- Sits on the end of a cable terminal's screw and presses the conductor onto a copper strap without twisting its strands.
- Screw: M8 with a flat end. A 4 mm pin stands out of that end and is riveted over once this part is on. The riveted head is 5.6 mm across and 1 mm high, and must not touch the conductor.
- The part moves inside a steel frame with a mouth 13.6 mm wide, and must clear its sides at every angle.
- Conductors run from 6 to 70 mm², and the largest is 11 mm across. The mouth has 15.5 mm between the frame's wall and the strap, for the conductor and this part together.
- Force: about 9 kN at 10 Nm.
- 90,000 a year; no rust.

A round plate can turn to any angle in the mouth without catching, so it is a disc 13 mm across, with 0.3 mm to spare at each side. At 3.5 mm thick it leaves 12 mm for the 11 mm conductor.

The pin turns in a 4.2 mm hole. On the conductor's side a recess 6.2 mm across and 1.5 mm deep takes the riveted head, so the plate alone meets the copper and can close right down to the strap. The strands stay put while the screw turns behind them.

The thread runs right to the screw's flat end, so only its core, about 6.5 mm across, bears on the plate, on a ring of about 19 mm² round the hole: 9,000 / 19 = 470 MPa. Bolt steel hardened to 36 HRC yields at over 900 MPa and takes that without being dented.

A small disc with a recess is quick to cold head, and the hole is pierced after. It is zinc plated against rust.

CAD program (OpenSCAD, mm):

```openscad
// Pressure plate. Swivels on the screw's pin, whose riveted head lies sunk in it, so that the plate alone meets the conductor.

$fn = 96;

plate_d = 13;
plate_thick = 3.5;
plate_hole = 4.2;
plate_sink = [6.2, 1.5];  // diameter, depth
eps = 0.01;

difference() {
    translate([0, 0, -plate_thick])
        cylinder(d = plate_d, h = plate_thick);

    translate([0, 0, -plate_thick - eps])
        cylinder(d = plate_hole, h = plate_thick + 2 * eps);

    translate([0, 0, -plate_thick - eps])
        cylinder(d = plate_sink[0], h = plate_sink[1] + eps);
}
```
